A lamp tower stands on a mobile robot, and this plate is its foot. It joins the column to the frame and holds the lower lamp sockets. Datum: the tower's axis; angles from the front.

- Column on top: eight M6 threads on a 73 mm radius, every 45 degrees from 0. It is hollow, and cooling air must rise through it.
- Frame below: four M8 bolts at (±88, ±88), on 18 mm spacers.
- Eight sockets on a 120 mm radius, every 45 degrees from 22.5: body 20 mm across, hanging through the plate; M3 screws 16 mm to each side along the circle.
- Eight lamp leads and one signal cable rise inside the column.
- Two M4 earth points.
- The cover leaves a radius of 145 mm.
- A push at the top brings 130 N m, in any direction.
- Needed: 300 a year.

Everything lies in one plane, so a flat laser-cut disc will do, 280 mm across inside the cover's 290. I take aluminium 6061-T6, 4.76 mm thick: light, a good earth path, and thick enough for nine turns of M3, so the sockets need no nuts.

A diagonal push is the worst, as it pulls mainly on one bolt: 130 / 0.249 = 522 N. From a bolt to the nearest column screw is 51.5 mm. If only the 71 mm of metal between two socket holes bends, the stress is 522 × 51.5 / (71 × 4.76² / 6) = 100 MPa, well below yield.

The middle has a 70 mm hole for air. Round it, on a 56 mm radius, eight 10 mm holes take the lamp leads and one of 16 mm the signal cable, all with grommets and all inside the column. The sockets hang in 21 mm holes.

One M4 earth thread lies outside the column, at a 126 mm radius; the other lies inside it, where a lead can go on up the tower.

CAD program (FreeCAD, mm):

```python
"""Lower lamp plate."""

import math
import FreeCAD as App
import Part
from FreeCAD import Vector


def sin(degrees):
    return math.sin(math.radians(degrees))


def cos(degrees):
    return math.cos(math.radians(degrees))


def polar(r, degrees):
    return r * cos(degrees), r * sin(degrees)


def grid(along, across, centre=(0, 0)):
    return [(centre[0] + i * along / 2, centre[1] + j * across / 2) for i in (1, -1) for j in (1, -1)]


THICK = 4.76
CLEAR = {3: 3.4, 4: 4.5, 5: 5.5, 6: 6.6, 8: 9}
LAMP_ANGLES, LAND_ANGLES = [22.5 + 45 * k for k in range(8)], [45 * k for k in range(8)]
LAMP_R = 120
LAMPS = [polar(LAMP_R, a) for a in LAMP_ANGLES]
PORT_R = 73
PORTS = [polar(PORT_R, a) for a in LAND_ANGLES]
TOWER_BOLTS = grid(176, 176)
LAMP_PLATE_D = 280
SOCKET_D = 20
SOCKET_HOLES = [(0, 16), (0, -16)]
SOCKET_SCREWS = [App.Rotation(Vector(0, 0, 1), a).multVec(Vector(LAMP_R, v, 0)) for a in LAMP_ANGLES for _, v in SOCKET_HOLES]
LEAD_R, LEAD_WAY, RISER_WAY, AIR_WAY, EARTH_AT, BOND_AT = 56, 10, 16, 70, (-126, 0), (-10, -58)
LEAD_WAYS, SIGNAL_WAY = [polar(LEAD_R, a) for a in LAMP_ANGLES], (0, LEAD_R)


def circles(*sets):
    """Round holes from pairs of diameter and centres. A whole diameter of 3 to 6 is a tapped hole."""
    return [Part.makeCylinder(d / 2, THICK, Vector(c[0], c[1], 0)) for d, centres in sets for c in centres]


plate = Part.makeCylinder(LAMP_PLATE_D / 2, THICK)
plate = plate.cut(circles((SOCKET_D + 1, LAMPS), (CLEAR[8], TOWER_BOLTS), (CLEAR[6], PORTS), (LEAD_WAY, LEAD_WAYS), (RISER_WAY, [SIGNAL_WAY]), (AIR_WAY, [(0, 0)]),
                          (4, [EARTH_AT, BOND_AT]), (3, SOCKET_SCREWS)))

result = plate
Part.show(result)
```
